Upper bearing block for the ball screw that raises and lowers a router's spindle. The screw is 16 mm in diameter and upright.

It turns in two angular-contact bearings, 12 x 28 x 8 mm, stacked, put in from above. A 4 mm retainer plate with M4 clearance holes on 24 mm (front to back) by 28 mm clamps their outer rings.

The block sits in an upright channel 70 mm wide, milled in an aluminium plate. The screw's axis is 25 mm in front of the channel's floor, on its centre line. The floor has a pair of M6 threads, 25.5 mm either side of centre. The moving slide's back passes 21 mm in front of the axis.

Normal thrust is below 1 kN, up or down. Driven against an end buffer, the motor can reach 3,000 N. 100 a year.

Thrust passes both ways through the outer rings: down into a floor under them, up into the retainer. So the bearing seat is a blind bore, 28 mm across, with a 23 mm hole on through the floor that clears the screw.

The seat is 15.9 mm deep for 16 mm of bearings. They stand 0.1 mm proud, and the retainer clamps the rings, not the block.

The body is milled from 6061 bar in the vise and anodised. It is 25 mm high, which leaves 9.1 mm of floor. Its width of 69.7 mm finds the channel's line with 0.3 mm of play. The front ends 18 mm from the axis, 3 mm clear of the slide, with the M8 heads sunk 10 mm.

Grip along the channel sets the size of the screws. Two M6 screws, fully tightened to about 10 kN each, hold 3 kN with friction of 0.15. That covers normal thrust three times over but leaves nothing in hand at the motor's limit: on oily faces, with friction of 0.1, the grip is 2 kN and the block slips. So both screws are M8, in 9 mm holes with 14 mm counterbores. At about 18 kN each they hold 5.4 kN, and still 3.6 kN on oily faces. The counterbores leave at least 2.3 mm of metal toward the block's sides and the retainer's threads.

The plate's designer is asked to make this block's two threads in the channel's floor M8 instead of M6, in the same places and at least 12 mm deep. Screws 45 mm long reach 12 mm into them.

CAD program (build123d, mm):

```python
"""Fixed block."""

from typing import NamedTuple
from build123d import *

NX = (-1, 0, 0)
NZ = (0, 0, -1)
PITCH = {3: 0.5, 4: 0.7, 5: 0.8, 6: 1, 8: 1.25, 10: 1.5, 12: 1.75, 20: 2.5}  # ISO 261
CLEARANCE = {3: 3.4, 4: 4.5, 5: 5.5, 6: 6.6, 8: 9, 10: 11, 12: 13.5}  # ISO 273
COUNTERBORE = {5: 10, 6: 11, 8: 14}
LEAD_IN = 0.5
CHANNEL_W = 70
SCREW_HEIGHT = 25
PILLOW_W = CHANNEL_W - 0.3  # the play lets the block find the screw's line as the ball nut is run up to it
BEARING_7001 = (12, 17.1, 28, 8)
BEARING_NIP = 0.1
FIXED_H = (465, 490)
PILLOW_TOP = 18
PILLOW_SCREWS = 25.5
RETAINER_SCREWS = (24, 28)


class Holes(NamedTuple):
    """Like holes that start at points and run along way. sink is a counterbore's diameter and depth."""

    kind: str
    d: float
    points: list
    way: tuple
    depth: float
    blind: bool = False
    sink: tuple = (0, 0)
    pitch: float = 0

    @property
    def drilled(self):
        """The depth of a blind thread's core hole."""
        return self.depth + 3 * self.pitch

    @property
    def from_behind(self):
        return self._replace(points=[tuple(Vector(p) + Vector(self.way) * self.depth) for p in self.points], way=tuple(-c for c in self.way))


def clearance(size, points, way, depth, sunk=0):
    return Holes("drilled", CLEARANCE[size], points, way, depth, sink=(COUNTERBORE[size], sunk) if sunk else (0, 0))


def tapped(size, points, way, depth, blind=False, pitch=None):
    return Holes("tapped", size, points, way, depth, blind, pitch=pitch or PITCH[size])


def grid(xs, ys, z=0):
    return [(x, y, z) for x in xs for y in ys]


def pair(half, middle=0):
    return (middle - half, middle + half)


def square(size, z=0, middle=(0, 0)):
    return grid(pair(size[0] / 2, middle[0]), pair(size[1] / 2, middle[1]), z)


def span(ends):
    return ends[1] - ends[0]


STANDING = (Align.CENTER, Align.CENTER, Align.MIN)


def drill(table):
    """Cuts a table of holes into the part being built."""
    for holes in table.values():
        with Locations(*[Plane(p, z_dir=holes.way) for p in holes.points]):
            Cylinder(holes.d / 2, holes.depth, align=STANDING, mode=Mode.SUBTRACT)
            if holes.sink[1]:
                Cylinder(holes.sink[0] / 2, holes.sink[1], align=STANDING, mode=Mode.SUBTRACT)
            if holes.blind and holes.pitch:
                Cylinder((holes.d - holes.pitch) / 2, holes.drilled, align=STANDING, mode=Mode.SUBTRACT)
            if holes.kind in ("bored", "reamed"):
                Cone(holes.d / 2 + LEAD_IN, holes.d / 2, LEAD_IN, align=STANDING, mode=Mode.SUBTRACT)


def outline(corners, plane=Plane.XY):
    """A sketch through corners (x, y) or (x, y, radius)."""
    if sum(a[0] * b[1] - a[1] * b[0] for a, b in zip(corners, [*corners[1:], corners[0]])) < 0:
        corners = corners[::-1]
    with BuildSketch(plane) as sketch:
        Polygon(*[c[:2] for c in corners], align=None)
        for x, y, radius in (c for c in corners if len(c) > 2):
            fillet(sketch.vertices().sort_by_distance((x, y, 0))[0], radius)
    return sketch.sketch


def oblong(xs, ys, *radius):
    return [(xs[0], ys[0], *radius), (xs[1], ys[0], *radius), (xs[1], ys[1], *radius), (xs[0], ys[1], *radius)]


def pillow_screws(heights):
    return clearance(8, [(PILLOW_TOP, y, span(heights) / 2) for y in pair(PILLOW_SCREWS)], NX, PILLOW_TOP + SCREW_HEIGHT, sunk=10)  # M8, whose grip holds the motor's 3 kN even on oily faces


FIXED_BLOCK_HOLES = {
    "screw": Holes("drilled", 23, [(0, 0, span(FIXED_H))], NZ, span(FIXED_H)),
    "seat": Holes("bored", BEARING_7001[2], [(0, 0, span(FIXED_H))], NZ, 2 * BEARING_7001[3] - BEARING_NIP, blind=True),
    "retainer": tapped(4, square(RETAINER_SCREWS, span(FIXED_H)), NZ, 10, blind=True),
    "screws": pillow_screws(FIXED_H),
}
heights = FIXED_H
holes = FIXED_BLOCK_HOLES

with BuildPart() as block:
    extrude(outline(oblong((-SCREW_HEIGHT, PILLOW_TOP), pair(PILLOW_W / 2), 1)), amount=span(heights))
    drill(holes)

result = block.part
```
